We need the top cover for the body of a heavy-lift drone, 100 a year, to keep drizzle off the electronics and let cooling air out at the rear. Heights are from the cover's lower edge. It overlaps a tub whose rim is 294 mm wide, 302 mm long at the sides and bowed to 161.5 mm ahead of centre, 18 mm up. The rim's corners are cut off by 32.5 mm at 45°, and below it the tub's walls lean in by 1°. Four arms leave through the 45° corners with their axes 18 mm up, each in a rubber grommet 33.5 x 37.5 mm whose lower half sits in the tub. M4 rubber nuts with 1.4 mm flanges sit in the tub's sides, 9 mm up and 45 mm ahead of and behind centre. Inside, a 50 mm round receiver 123 mm ahead of centre reaches 71.5 mm and a flight controller behind it 64.5 mm; the rear needs only about 50 mm. About 24 m³/h of air must escape. Crews lift the cover off by hand, and there is no money for a steel mould.

A large, unloaded cover at 100 a year suits vacuum-formed ABS. I form it into a hollow tool, so the outside is the exact face. The walls have 1.5° of draft and the finished wall is 1.6 mm.

The top rises in a hump at the front, where the receiver and flight controller stand, and runs lower behind. The skirt overlaps the tub by 18 mm, and the nut flanges fill the gap at the four 4.5 mm screw holes.

Each arm notch is 33 mm wide at the top, so it squeezes the grommet 0.25 mm a side. From 9 mm above the arm's axis it widens to 36 mm at the edge. Without that flare the cover would rub on the rubber all the way up.

Nine slots of 60 x 4 mm in the rear skirt give about 2,130 mm². At 24 m³/h the air leaves at roughly 3 m/s.

CAD program (build123d, mm):

```python
"""Lid. Its lower edge, the brief's zero height, lies at z = 518 here; the front points to -y."""

import functools
import math
from build123d import *

ARM_Z = 536
ARM_ANGLES = {"front right": 225, "front left": 315, "rear left": 45, "rear right": 135}
M4_CLEAR = 4.5
LID_Z, LID_DRAFT, LID_CORNER, LID_EDGE = 518, 1.5, 8, 2
LID_WALL, LID_WEB = 1.6, 1.2  # the web fills the top edge from inside
LID_PLAN = [(81, -165), (116, -154), (150, -120), (150, 120), (116, 154)]  # one half, at the skirt's edge
DECK_Z = 571
ROOF_SEAMS = (0, 7, 10, 14, 19)  # pull points, counted from the side, at which one face of the top ends
STEP_RUN, STEP_BLEND = 4, 3  # width of the ramp at each band's edge, and of its blends
FIN_X, FIN = 124, [(-12, 0), (-9, 0), (-3.5, 1), (3.5, 1), (9, 0), (12, 0), (20, 0)]  # across the fin, part of its height
LID_ROWS = [
    (-168, 0, 14.5, 49, 9, 4, 63, 4, 3, 100, 0.3),
    (-150, 0, 23, 56, 16, 3.5, 72, 8.5, 4, 108, 0.3),
    (-129, 0, 28.4, 58, 20, 3, 81, 11.5, 3, 108, 0.3),
    (-102, 0, 28.9, 58, 21, 2.5, 83, 12.5, 2.5, 108, 0.3),
    (-68, 0, 25.5, 54, 19.5, 1.5, 80, 11, 2.5, 107, 0.3),
    (-30, 1, 17.5, 40, 15, 1.5, 75, 7.5, 3, 100, 0.5),
    (10, 3.2, 10.5, 28, 9.5, 1.5, 72, 5, 3.5, 92, 2.5),
    *((y, rise, 7.5, 25, 7, 1.5, 72, 4.5, 4, 90, fin) for y, rise, fin in ((50, 5.5, 5.6), (85, 7.4, 8), (116, 8.8, 9.4), (140, 9.5, 10.1), (158, 10, 10.5))),
]
LID_SCREW_Y, LID_SCREW_Z = 45, 527
NOTCH_FLARE, NOTCH_GRIP = 1.5, 9  # an arm's notch widens downward from this height over the arm's axis, so the lid lifts off
EXHAUST, EXHAUST_Z, EXHAUST_GRID = (60, 4), 550, (68, 8, 3, 3)  # air slots in the rear skirt
GROMMET = (33, 37, 7.5, 4)
GROMMET_U = 185


def octagon(size, plane=Plane.XY, inset=0.0):
    width, height, cut, radius = size
    with BuildSketch(plane) as section:
        Rectangle(width - 2 * inset, height - 2 * inset)
        chamfer(section.vertices(), cut - inset * (2 - math.sqrt(2)))
        fillet(section.vertices(), radius - inset)
    return section.sketch


def both_sides(half):
    return half + [(-x, y) for x, y in reversed(half)]


def across_arm(u):
    """A place on an arm's axis: z runs outward, y is up."""
    return Plane(origin=(u, 0, 0), x_dir=(0, 1, 0), z_dir=(1, 0, 0)).location


ARMS = [Pos(0, 0, ARM_Z) * Rot(0, 0, angle) for angle in ARM_ANGLES.values()]
LID_SIDE = LID_PLAN[2][0] - (LID_SCREW_Z - LID_Z) * math.tan(math.radians(LID_DRAFT))
LID_SCREWS = [Rot(0, 0, turn) * Pos(LID_SIDE, y, LID_SCREW_Z) * Rot(0, 90 - LID_DRAFT, 0) for turn in (0, 180) for y in (-LID_SCREW_Y, LID_SCREW_Y)]


def roof_line(row):
    """The pull points of one cross section of the lid's top: crown, cheeks, flanks and fins."""
    y, rise, crown, band, band_h, band_step, cheek, cheek_h, cheek_step, flank, fin = row
    half = [(band * t, crown + (band_h - crown) * t * t) for t in (0.2, 0.6, 1 - STEP_BLEND / band, 1)]
    for x0, z0, x1, z1 in ((band + STEP_RUN, band_h - band_step, cheek, cheek_h), (cheek + STEP_RUN, cheek_h - cheek_step, flank, 0)):
        blend = STEP_BLEND / (x1 - x0)
        half += [(x0 + (x1 - x0) * t, z0 + (z1 - z0) * t * (2 + t) / 3) for t in (0, blend, 0.5, 1 - blend, 1)]
    half += [(FIN_X + x, z * fin) for x, z in FIN] + [(160, -0.5)]
    return [Vector(x, y, DECK_Z + rise + z) for x, z in both_sides(half[::-1])]


def roof_section(k, wall):
    """The k-th cross section of the lid's top, wall below its outer face."""
    line, fore, aft = (roof_line(LID_ROWS[min(max(n, 0), len(LID_ROWS) - 1)]) for n in (k, k - 1, k + 1))
    depth = [wall * math.hypot(1, (b - a).Z / (b - a).Y) for a, b in zip(fore, aft)]
    down = [Vector((a - b).Z, 0, -(a - b).X).normalized() for a, b in zip(line, line[1:])]
    line = [p + (m + n) * (t / (1 + m.dot(n))) for p, t, m, n in zip(line, depth, [down[0], *down], [*down, down[-1]])]
    seams = [line[0], *((a + b) / 2 for a, b in zip(line[1:-2], line[2:-1])), line[-1]]
    cuts = sorted(n for cut in ROOF_SEAMS for n in (cut, len(seams) - 1 - cut))
    top = [Edge.make_bspline([seams[a], *line[a + 1:b + 1], seams[b]], [0, 0, *range(b - a + 1), b - a, b - a], 2) for a, b in zip(cuts, cuts[1:])]
    feet = [Vector(p.X, p.Y, LID_Z - 40) for p in (line[-1], line[0])]
    return Face(Wire([*top, *Wire.make_polygon([line[-1], *feet, line[0]], close=False).edges()]))


@functools.cache
def lid_body(wall=0.0, below=0.0):
    """The lid as a solid, or with wall the room under it, reaching below its edge."""
    with BuildPart() as body:
        with BuildSketch(Plane.XY.offset(LID_Z - below)) as plan:
            Polygon(*both_sides(LID_PLAN), align=None)
            if wall or below:
                offset(amount=below * math.tan(math.radians(LID_DRAFT)) - wall, kind=Kind.INTERSECTION)
            fillet(plan.vertices(), LID_CORNER - wall + below * math.tan(math.radians(LID_DRAFT)))
        extrude(amount=90 + below, taper=LID_DRAFT)
        loft([roof_section(k, wall) for k in range(len(LID_ROWS))], mode=Mode.INTERSECT)
        sides = body.faces().filter_by(GeomType.BSPLINE, reverse=True)
        brim = sides.edges().filter_by(lambda edge: min(end.Z for end in edge.vertices()) > LID_Z + 1)
        if wall:
            chamfer(brim, LID_WEB)
        else:
            fillet(brim, LID_EDGE)
    return body.part


def arm_notch(way):
    """The opening that a grommet needs in a wall that it enters from above (way 1) or below (way -1)."""
    width, height, cut, radius = GROMMET
    with BuildSketch() as notch:
        with Locations((0, way * height / 2)):
            add(octagon((width, 2 * height, cut, radius)))
        if way < 0:
            flare = NOTCH_FLARE * (NOTCH_GRIP + height) / (NOTCH_GRIP + ARM_Z - LID_Z)
            Polygon(*both_sides([(width / 2 + flare, -height), (width / 2, NOTCH_GRIP)]), align=None)
    return [(arm * across_arm(GROMMET_U - 5)) * notch.sketch for arm in ARMS]


EXHAUSTS = [tuple(spot.position)[:2] for spot in GridLocations(*EXHAUST_GRID)]

with BuildPart() as lid:
    add(lid_body())
    add(lid_body(LID_WALL, 1), mode=Mode.SUBTRACT)
    for notch in arm_notch(-1):
        extrude(notch, amount=20, mode=Mode.SUBTRACT)
    with Locations(*LID_SCREWS):
        Cylinder(M4_CLEAR / 2, 8, mode=Mode.SUBTRACT)
    with BuildSketch(Plane.XZ.shift_origin((0, 0, EXHAUST_Z)).offset(-LID_PLAN[-1][1])):
        with Locations(*EXHAUSTS):
            SlotOverall(*EXHAUST)
    extrude(amount=5, mode=Mode.SUBTRACT)

result = lid.part
```
